On the base of a steam iron, this part carries the parked iron, whose sole may be at 200 °C, and keeps its heat off a plastic deck. Measured from the sole's nose and face, the deck lies 13 mm below; the sole is 226 mm long and 118 mm wide at 150 mm. Five silicone pads, 4.7 mm high, go between part and sole, at 48 mm (13 mm to each side), 150 mm (36 mm to each side) and 216 mm (centre). Each has two 8 mm stems, 22 mm apart, with a 2.2 mm neck.

A 4 mm rod turns across the part at 71.5 mm, 9.2 mm below the sole, straight for 50 mm to each side. It pulls with 115 N, up and toward the nose at 56 degrees to the sole. A latch on it must be stopped 12 mm ahead of its axis. A lock frame under the deck hangs from the part at 85.5 mm, 15 mm to each side. The deck has two more screw holes for the part, at 16 and 178 mm on the centre line. Yearly need: 300,000.

Heat and the rod's pull decide the material: glass-filled polyamide stays stiff where a cheap polyolefin would creep. It is injection moulded as a hollow tray, open below, with 2.2 mm walls, so one core forms the underside and the bearings.

The floor lies 4.7 mm under the sole, and only the pads touch the metal. It runs on under the sole's heel to shield the deck there. Two side guides rise about 4 mm above the sole's face and keep a carelessly parked iron over the pads. At the floor they are about 4 mm thick, against 2.2 mm for the walls, so they set the cooling time.

The rod lies in a notch in each side wall, open below and rounded to 2 mm above. The 115 N therefore presses it into the closed end. Four bosses take 2.9 mm screws from below; two of them, 14 mm behind the rod, are next to the load and also hold the lock frame. A rib about 2.3 mm thick, with two gussets, stops the latch.

CAD program (CadQuery, mm):

```python
"""Rest plate."""

import math
import cadquery as cq

Z = cq.Vector(0, 0, 1)
SIDES = (1, -1)
WALL = 2.2
SMALL = 2.9  # tapping screws
PILOT = {SMALL: 2.3}
DECK_TOP, REST_FLOOR, REST_RIM, GUIDE_X = -13, -4.7, -3, 78
TONGUE = [(-6.3, 0), (-2, 8.5), (10, 18), (30, 32), (52, 43), (75, 48), (105, 38), (120, 0)]
TAIL = [(176, 0), (178, 40), (188, 56), (203, 57), (216, 52), (229, 40), (238, 21), (241, 0)]  # shields the deck under the heel of the sole
REST_PLAN = [(50, 0), (55, 38), (75, 59), (110, 66.5), (155, 69.5), (200, 69.5), (235, 52), (245, 0)]
GUIDE = [(GUIDE_X, -20), (GUIDE_X, -5.5), (101, 7.5, 30), (125, -2, 12), (192.5, -2), (212.5, -20)]
PADS = [
    cq.Location((48, 13, 0)),
    cq.Location((48, -13, 0)),
    cq.Location((150, 36, 0)),
    cq.Location((150, -36, 0)),
    cq.Location((216, 0, 0), (0, 0, 1), 90),
]
PAD_PITCH = 22
PAD_STEM = 8
ARCH_AT = (71.5, 0, -9.2)
LATCH_STOP = 12
LOCK_SCREWS = [(85.5, 15), (85.5, -15)]
REST_SCREWS = [(16, 0), (178, 0)]


def slope(degrees):
    return math.tan(math.radians(degrees))


def cone(at, d, length, draft):
    """A pin up from a point; it grows by its draft."""
    return cq.Solid.makeCone(d / 2, d / 2 + length * slope(draft), length, cq.Vector(*at), Z)


def across(corners, y=100):
    """A side outline with corners (x, z, radius), extruded across the product."""
    body = (
        cq.Workplane("XZ", origin=(0, y, 0))
        .polyline([(x, z) for x, z, *_ in corners])
        .close()
        .extrude(2 * y)
    )
    for x, z, *r in corners:
        if r:
            body = body.edges("|Y").edges(cq.selectors.NearestToPointSelector((x, 0, z))).fillet(r[0])
    return body


def level(plan, z, depth):
    """The points of a half plan at a height, moved in square to the outline."""
    ring = [cq.Vector(x, y, z) for x, y in plan]
    row = [cq.Vector(ring[1].x, -ring[1].y, z), *ring, cq.Vector(ring[-2].x, -ring[-2].y, z)]
    return [
        p + ((p - a).normalized() + (b - p).normalized()).cross(Z).normalized() * depth
        for a, p, b in zip(row, row[1:], row[2:])
    ]


def mirrored(ring):
    """The two halves of a smooth outline."""
    return [
        cq.Edge.makeSpline(
            [cq.Vector(p.x, s * p.y, p.z) for p in ring],
            tangents=[cq.Vector(0, s * ring[1].y * 1.05, 0), cq.Vector(0, -s * ring[-2].y * 1.05, 0)],
            parameters=[float(i) for i in range(len(ring))],
            scale=False,
        )
        for s in SIDES
    ]


def band(plan, z, depth):
    """A plan outline from one height to another, set in by a depth at each."""
    low, high = (mirrored(level(plan, h, d)) for h, d in zip(z, depth))
    sides = [cq.Face.makeRuledSurface(a, b) for a, b in zip(low, high)]
    ends = [cq.Face.makeFromWires(cq.Wire.assembleEdges(ring)) for ring in (low, high)]
    return cq.Workplane(obj=cq.Solid.makeSolid(cq.Shell.makeShell(sides + ends)))


def rest_form(depth, plan, z, rate):
    """A part of the rest plate between two heights; the sides lean in."""
    return band(plan, z, [depth + (h - DECK_TOP) * rate for h in z])


# Nose, body and tail
plate = (
    rest_form(0, TONGUE, (DECK_TOP, REST_RIM), 0.33)
    .union(rest_form(0, REST_PLAN, (DECK_TOP, 6), 0.15).intersect(across(GUIDE)))
    .union(rest_form(0, TAIL, (DECK_TOP, REST_FLOOR), 0.05))
    .cut(band(TONGUE, (REST_FLOOR, 7), (5.3, 4)))
    .cut(band(REST_PLAN, (REST_FLOOR, 7), (5.3, 4.8)))
)

# Hollow underside
under = (DECK_TOP - 1, REST_FLOOR - WALL)
hollow = across(
    [
        (GUIDE_X + WALL, -20),
        (GUIDE_X + WALL, -2),
        *[(x - 1.5 * WALL, z) for x, z in GUIDE[-2:]],
    ]
)
plate = (
    plate.cut(rest_form(WALL, TONGUE, under, 0.33))
    .cut(rest_form(WALL, TAIL, under, 0.05))
    .cut(rest_form(WALL, REST_PLAN, under, 0.15).intersect(hollow))
)

# Screw posts
for p in LOCK_SCREWS + REST_SCREWS:
    plate = plate.union(cq.Workplane(obj=cone((*p, DECK_TOP), 6, REST_FLOOR - DECK_TOP - 1, 1)))

# This rib stops the latch on the rod
x = ARCH_AT[0] - LATCH_STOP
plate = plate.union(
    across([(x - 2.15, DECK_TOP), (x, DECK_TOP), (x + 0.15, REST_FLOOR - 1), (x - 2.35, REST_FLOOR - 1)], 6)
)

# its gussets
height = REST_FLOOR - DECK_TOP - 1.5
grow = 2 * height * slope(0.5)
for s in SIDES:
    plate = plate.union(
        cq.Workplane("XY", origin=(x - 6.75, s * 4.5, DECK_TOP + 0.5))
        .rect(11, 1.8)
        .workplane(offset=height)
        .rect(11 + grow, 1.8 + grow)
        .loft(ruled=True)
    )

# The cored holes for the tapping screws
for p in LOCK_SCREWS + REST_SCREWS:
    plate = plate.cut(cq.Workplane(obj=cone((*p, DECK_TOP), PILOT[SMALL] + 0.1, 6.6, -0.55)))

# Pad stems
plate = plate.cut(
    cq.Workplane("XY", origin=(0, 0, REST_FLOOR - 3))
    .pushPoints([place * cq.Location((s * PAD_PITCH / 2, 0, 0)) for place in PADS for s in SIDES])
    .circle(PAD_STEM / 2)
    .extrude(4)
)

# Notches in which the rod turns
ax, _, az = ARCH_AT
plate = plate.cut(
    across([(ax - 2.4, -20), (ax - 2.15, az + 2.15, 2), (ax + 2.15, az + 2.15, 2), (ax + 2.4, -20)], 52)
)

result = plate
```
